Please design the mount between a drone's pusher motor and its plastic tail cone.

Datum is the cone's rear end face, on the axis. The cone is 50 mm across there. Its bore is 45.3 mm for the first 13 mm and 38 mm beyond. Three 3.4 mm holes pass radially through its wall, 6 mm in from the end and 120 degrees apart, for M3 x 6 screws.

The motor stands behind the cone. Its base has four M3 threads, 5.5 mm deep, on a 30 mm circle, and can be screwed on only from the mount's inner side, before the mount goes into the cone. The motor pushes forward with 45 N, turns with up to 1.4 N m and gets hot; the plastic softens near 100 °C. The place is open to rain. Quantity: 100 a year.

Heat rules out a printed mount, since the motor's screws would creep loose. Aluminium 6061-T6 spreads the heat and holds threads. The part is round, so it is turned from bar, drilled and anodised against the weather.

It is a cup. A 50 mm flange, 3 mm thick, sits on the cone's end and takes the thrust: 45 N on about 350 mm² is 0.13 MPa. A 45 mm spigot, 12 mm long, centres it in the bore.

The spigot's wall is 3.5 mm, enough for the three tapped M3 holes. At a radius of 22.5 mm, 1.4 N m puts about 21 N on each screw. The 38 mm inside leaves room for the heads of the motor's screws on their 30 mm circle. With M3 x 8 screws, 5 mm of thread enters the motor. A 12 mm hole pierces the middle.

CAD program (CadQuery, mm):

```python
"""Firewall, the motor's mount. Origin on the axis, in the face that the motor sits on, 3 mm behind the cone's end; z points rearward."""

import cadquery as cq

MOTOR_PCD = 30
CUP_D, CUP_SPIGOT, CUP_BORE, CUP_FLANGE, CUP_L, CUP_HOLE, CUP_SCREW_AT, CUP_SCREWS = 50, 45, 38, 3, 15, 12, 9, (0, 120, 240)

cup = (
    cq.Workplane("XZ")
    .polyline([(CUP_HOLE / 2, 0), (CUP_HOLE / 2, -CUP_FLANGE), (CUP_BORE / 2, -CUP_FLANGE), (CUP_BORE / 2, -CUP_L), (CUP_SPIGOT / 2 - 0.5, -CUP_L),
               (CUP_SPIGOT / 2, 0.5 - CUP_L), (CUP_SPIGOT / 2, -CUP_FLANGE), (CUP_D / 2, -CUP_FLANGE), (CUP_D / 2, 0)])
    .close()
    .revolve(360, (0, 0), (0, 1))
)

# motor face: 4 x M3 on a 30 circle
cup = cup.cut(cq.Workplane("XY").polarArray(MOTOR_PCD / 2, 45, 360, 4).circle(1.7).extrude(-CUP_FLANGE))

# tapped M3
screw = cq.Workplane("YZ", origin=(CUP_D / 2, 0, -CUP_SCREW_AT)).circle(3 / 2).extrude(-8)
for a in CUP_SCREWS:
    cup = cup.cut(screw.rotate((0, 0, 0), (0, 0, 1), a))

result = cup
```
